- Presses a flat strip heater, and the plate beneath it, against the wall of an oven chamber.
- Datum: the heater's outer face, midway between two M6 studs that stand 62 mm to either side and rise 12 mm above the face.
- The heater is 50 mm wide. It reaches 112.5 mm from the datum at one end and 137.5 mm at the other. The last 25 mm of the long end is unheated and carries two terminals in 11 mm bushes, centred 125 mm out.
- On each stud a stack of disc springs, 12.5 mm in diameter, pushes with about 240 N under a nut 10 mm across flats. A socket must reach the nut.
- Insulation lies 12.5 mm above the heater's face.
- The sheath is 430 stainless steel and may reach about 285 °C. Wall and heater grow by different amounts.
- Yearly need: 3,200, eight to an oven.

Two studs supply the force, but the whole heated length needs it. A flat strip would bow up between and beyond the studs, so I fold the brace to a channel with its web on the heater. At 28 mm wide, 10 mm high and 1.5 mm thick it has about 540 mm⁴ against 8 mm⁴ for the flat strip, some 70 times the stiffness. The flanges end 2.5 mm below the insulation.

It is 225 mm long, centred on the studs. That covers the heated part and stops 7 mm short of the terminal bushes. Between the flanges there are 25 mm, enough for a socket on the nut. The 7 mm holes leave 0.5 mm round each stud, so that wall and brace can grow differently.

430 stainless steel needs no coating at this heat and expands like the sheath it lies on. Laser cutting and two bends need no special tool for 3,200 a year.

CAD program (OpenSCAD, mm):

```openscad
// Heater brace.

$fn = 96;

SHEET = 1.5;  // bent at a radius of one thickness
M6_LOOSE = 7;
HEATER_STUDS = [[0, -62], [0, 62]];
HEATER_L = 250;
COLD_END = 25;
BRACE_W = 28;
BRACE_H = 10;
eps = 0.01;

module bore(d, z0, z1, at = [[0, 0]]) {
    for (p = at)
        translate([p[0], p[1], z0 - eps])
            cylinder(d = d, h = z1 - z0 + 2 * eps);
}

// A trough with its lower corners rounded by r about the bend centres.
module trough(w, h, r, t = SHEET) {
    x = w / 2 - 2 * t;
    hull() {
        for (s = [-1, 1])
            translate([s * x, 2 * t])
                circle(r);
        translate([-x - r, 2 * t])
            square([2 * (x + r), h - 2 * t]);
    }
}

// A folded channel along x, its web on z = 0.
module channel(length, w, h) {
    rotate([90, 0, 90])
        linear_extrude(length, center = true)
            difference() {
                trough(w, h, 2 * SHEET);
                trough(w, h + eps, SHEET);
            }
}

difference() {
    channel(HEATER_L - COLD_END, BRACE_W, BRACE_H);
    bore(M6_LOOSE, 0, SHEET, [for (p = HEATER_STUDS) [p[1], p[0]]]);
}
```
